Rubber lips, 2 mm thick and 340 to 360 mm wide, seal the passages of an etcher's spray chamber, and each needs a bar that clamps its margin evenly to a 10 mm plastic wall, 120 bars a year. Four M4 x 20 screws, 100 mm apart in a level row, pass bar and rubber into threads in the wall, and the rubber's margin ends 9 mm beyond that row. At the tightest place a roller 30 mm across turns with its axis 30 mm above the row and 16 mm out from the wall's face; warm ferric chloride, at up to 50 °C, runs over everything, and the only load is the screws' pull.

Screw heads alone would hold the rubber at four points and let it pucker between them. The bar spreads their pull over the whole margin.

I rout it from 10 mm PVC sheet, which ferric chloride does not attack. Stiffness goes with the cube of thickness, so a 5 mm bar would bend eight times as far over the 100 mm between screws. With 10 mm of bar and 2 mm of rubber, a 20 mm screw still has 8 mm of thread in the wall.

The bar is 18 mm high, 9 mm on either side of the screws, so it covers the margin to its edge. Its upper edge stays 6 mm clear of the roller. At 340 mm long, it runs 20 mm past the outer screws and clamps the narrower lips over their full width.

Four 4.5 mm holes pass the screws. The bar is the same either way up, so it cannot be fitted wrongly.

CAD program (build123d, mm):

```python
"""Wiper bar."""

from build123d import *

def grid(us, vs):
    return [(u, v) for u in us for v in vs]


def about(middle, half):
    return middle - half, middle + half


T = 10
CLEAR = {3: 3.4, 4: 4.5, 5: 5.5, 6: 6.6}  # holes for screws
WIPER_L = 340
WIPER_BAR = 18
WIPER_SCREWS = grid((-150, -50, 50, 150), [0])


def rect(u0, u1, v0, v1, r=0, mode=Mode.ADD):
    with Locations(((u0 + u1) / 2, (v0 + v1) / 2)):
        if r:
            RectangleRounded(u1 - u0, v1 - v0, r, mode=mode)
        else:
            Rectangle(u1 - u0, v1 - v0, mode=mode)


def holes(d, points):
    with Locations(*points):
        Circle(d / 2, mode=Mode.SUBTRACT)


box = (*about(0, WIPER_L / 2), *about(0, WIPER_BAR / 2))
t = T
r = 2
drilled = [(CLEAR[4], WIPER_SCREWS)]

with BuildPart() as p:
    with BuildSketch():
        rect(*box, r)
        for d, points in drilled:
            holes(d, points)
    extrude(amount=t)

result = p.part
```
